A cabinet door is a folded pan of 2 mm steel, 410 mm wide, 555 mm high and 18 mm deep outside, with bends of 2 mm inside radius; along each upright edge it needs a stiffener that also backs a strip of foam seal, 10 mm wide and 10 mm thick when free. With the door shut its rim stands 1 mm off the cabinet wall, and the foam must then be squeezed to 7 mm. The foam pushes all round, while one edge is held only by a latch at mid-height and the other by hinges 125 and 433 mm from the bottom; each machine has one such door, which makes 120 stiffeners a year.

The seal fixes the depth. From the inside of the door's face to the cabinet wall there are 16 + 1 = 17 mm, and the squeezed foam takes 7, so the stiffener is 10 mm deep. The foam is 10 mm wide too, which makes it a plain 10 mm square bar.

I saw it from S235 stock, which welds readily to the door's sheet. Folding a hat section this small would take more work than two saw cuts.

The latch leaves the two corners on its side more than 270 mm from any hold, and there the foam would bow the edge outward. The bar has 10⁴ / 12 = 833 mm4 of its own, nearly as much as the folded edge's 2 x 18³ / 12 = 972 mm4, and welded together they do better than the sum.

Its length is 547 mm, 2 mm short of the pan's inside at each end. That clears the bend radius, so the bar lies flat on the sheet.

The part in CadQuery (millimetres):

```python
"""Side door stile."""

import cadquery as cq

SIDE_DOOR = (410, 555)
DOOR_FRAME_IN = 4
DOOR_BAR = 10

size = SIDE_DOOR
long = size[1] - 2 * DOOR_FRAME_IN

result = cq.Workplane("XY").rect(long, DOOR_BAR).extrude(-DOOR_BAR)
```
